Design the driven disc of a vacuum cleaner's suction fan. Nine curved blades stand on it, and a ring-shaped front disc closes them.
1. It runs at 24,000 rpm, and at up to 27,000 rpm when the hose is blocked. It must stand 29,000 rpm. The fan must give at least 9 kPa with no flow.
2. The motor shaft is 8 mm with one flat, 7 mm across it. Two steel washers, 24 mm across, clamp the disc under an M8 nut.
3. Each blade is 0.8 mm thick and ends 51.5 mm from the axis. It has two lugs, 7 mm long, lying on an arc of 43 mm radius. For the first blade they are centred at (26.9, −7.4) and (27.4, −38.2) mm from the axis; the others follow every 40°.
4. The nearest housing wall is 58 mm from the axis.
5. Damp, dusty air.
6. 200,000 a year.

Pressure fixes the diameter. No-flow pressure is about half of ρu², so 9 kPa needs 122 m/s at the tip, or 97 mm at 24,000 rpm. The blades end at 103 mm, which gives about 10 kPa. I take 108 mm for the disc. It clears the housing by 4 mm and leaves 2.5 mm of rim beyond the blades, where nicks can balance the staked wheel.

The disc is blanked from 0.8 mm aluminium 5052-H32, with bore, rim and slots from one die so that they stay concentric. Its own hoop stress at the bore is about 0.83 ρω²R² = 60 MPa at 29,000 rpm, against a yield near 195 MPa. The blades and slots add to that, so the finished wheel needs an overspeed test.

The bore is 8.03 mm with a matching flat that keys it to the shaft. Eighteen slots, 8 × 1 mm, take the lugs, which are curved and so fill about 0.94 mm of that width.

The part in CadQuery (millimetres):

```python
"""Impeller. The back disc, clamped between two steel washers and keyed on the shaft's flat."""

import cadquery as cq

SHAFT = 8
SHAFT_FLAT = 7
IMPELLER_D = 108
FAN_T = 0.8
FAN_BORE = 8.03
BLADES = 9
BLADE_R = 43
BLADE_CENTRE = (-13, -23.5)
LUG_ANGLES = (-21, 21)
LUG_L = 7
LUG_SLOT = 1


def turn(angle):
    return cq.Location((0, 0, 0), (0, 0, 1), angle)


BLADE_PLACES = [turn(k * 360 / BLADES) * cq.Location((*BLADE_CENTRE, 0)) * turn(1) for k in range(BLADES)]


def lug_places():
    return [blade * turn(angle) * cq.Location((BLADE_R - LUG_L ** 2 / BLADE_R / 16, 0, 0)) for blade in BLADE_PLACES for angle in LUG_ANGLES]


bore = FAN_BORE
flat = SHAFT_FLAT + FAN_BORE - SHAFT

shaft_hole = (
    cq.Workplane("XY")
    .circle(bore / 2)
    .extrude(FAN_T)
    .cut(cq.Workplane("XY").center(flat, 0).rect(bore, bore).extrude(FAN_T))
)
lug_slots = cq.Workplane("XY").pushPoints(lug_places()).slot2D(LUG_L + LUG_SLOT, LUG_SLOT, 90).extrude(FAN_T)

disc = cq.Workplane("XY").circle(IMPELLER_D / 2).extrude(FAN_T).cut(shaft_hole).cut(lug_slots)

result = disc
```
